- Holds the bearings of a robot's turning head on its shoulder plate.
- Datum: the head's axis at the plate's top face.
- Bearings: two of 50 x 65 x 7 mm, with a 10 mm spacer between them.
- Plate: 61 mm opening; four 4.5 mm holes on a 77 mm circle, at 45 degrees. For location, a 4.02 mm hole 38.5 mm to one side, and a slot 4.05 wide, opposite.
- A gear pair below the plate depends on the axis staying where that hole puts it.
- An encoder reader 9.5 mm thick sits on top, with screws 38 mm to one side, ±11. It needs 0.5 mm of air under a ring that turns 36 mm above the plate.
- Room: a 110 mm circle inside the collar's lugs.
- Load: 80 N sideways on the head, 183 mm up.
- One per robot, 40 a year.

A sideways push of 80 N loads the upper bearing with 80 x 179.5 / 17 = 845 N, little for this size. Accuracy matters more, so the housing is turned from aluminium tube, with both bearings in one bore of 64.98 mm for a press fit.

The bearings go in from below against a 2 mm lip at the top. The rim of the plate's smaller opening closes the other end, so no retaining ring is needed. The height follows from the encoder: 36 - 0.5 - 9.5 = 26 mm, which the lip, bearings and spacer fill exactly.

The outside is 88 mm. That leaves about 4 mm of metal on the inner side of the M4 threads and 3.5 on the outer. Two holes take pressed 4 mm dowels: one fixes the place, the other only stops turning. Two M3 threads on top hold the reader.

The part in CadQuery (millimetres):

```python
"""Neck housing."""

import math
import cadquery as cq

PITCH = {3: 0.5, 4: 0.7, 5: 0.8, 6: 1, 8: 1.25}
LEAD_IN = 0.5
NECK_BEARING, NECK_GAP, NECK_D, NECK_LIP, NECK_LIP_D, NECK_PCD = (50, 65, 7), 10, 88, 2, 61, 77  # 6810
NECK_SEAT_D = 64.98  # N7
NECK_H = 2 * NECK_BEARING[2] + NECK_GAP + NECK_LIP
READER_SCREW = (-38, 11)
DOWEL = (4, 10)
DOWEL_PRESS = 0.02
DOWEL_DEEP = 7
SIDES = (-1, 1)


def on_circle(r, count, start=0):
    return [(r * math.cos(math.radians(start + 360 * k / count)), r * math.sin(math.radians(start + 360 * k / count))) for k in range(count)]


def bore(body, face, places, d, deep):
    """Round holes that run from a flat face into the body."""
    return body.faces(face).workplane(origin=(0, 0, 0)).pushPoints(places).hole(d, deep)


def turned(profile):
    """A body of revolution about z through (radius, z) points."""
    return cq.Workplane("XZ").polyline(profile).close().revolve(360, (0, 0, 0), (0, 1, 0))


def tapped(body, face, places, d, deep):
    """Blind threads, each with the end of its core hole."""
    body = bore(body, face, places, d, deep)
    return bore(body, face, places, core_d(d), deep + 3 * PITCH[d])


def core_d(d):
    return math.ceil(round((d - PITCH[d]) * 10, 3)) / 10


READER_SCREWS = [(READER_SCREW[0], side * READER_SCREW[1]) for side in SIDES]
NECK_DOWELS = on_circle(NECK_PCD / 2, 2)
NECK_THREAD = 10

out, seat, lip = NECK_D / 2, NECK_SEAT_D / 2, NECK_LIP_D / 2
housing = turned([(seat + LEAD_IN, 0), (out - LEAD_IN, 0), (out, LEAD_IN), (out, NECK_H), (lip, NECK_H), (lip, NECK_H - NECK_LIP), (seat, NECK_H - NECK_LIP), (seat, LEAD_IN)])
housing = tapped(housing, "<Z", on_circle(NECK_PCD / 2, 4, 45), 4, NECK_THREAD)
housing = bore(housing, "<Z", NECK_DOWELS, DOWEL[0] - DOWEL_PRESS, DOWEL_DEEP)
housing = bore(housing, "<Z", NECK_DOWELS, DOWEL[0] - 0.2, DOWEL_DEEP + 1.7)  # the drill goes further than the reamer
housing = tapped(housing, ">Z", READER_SCREWS, 3, 8)

result = housing
```
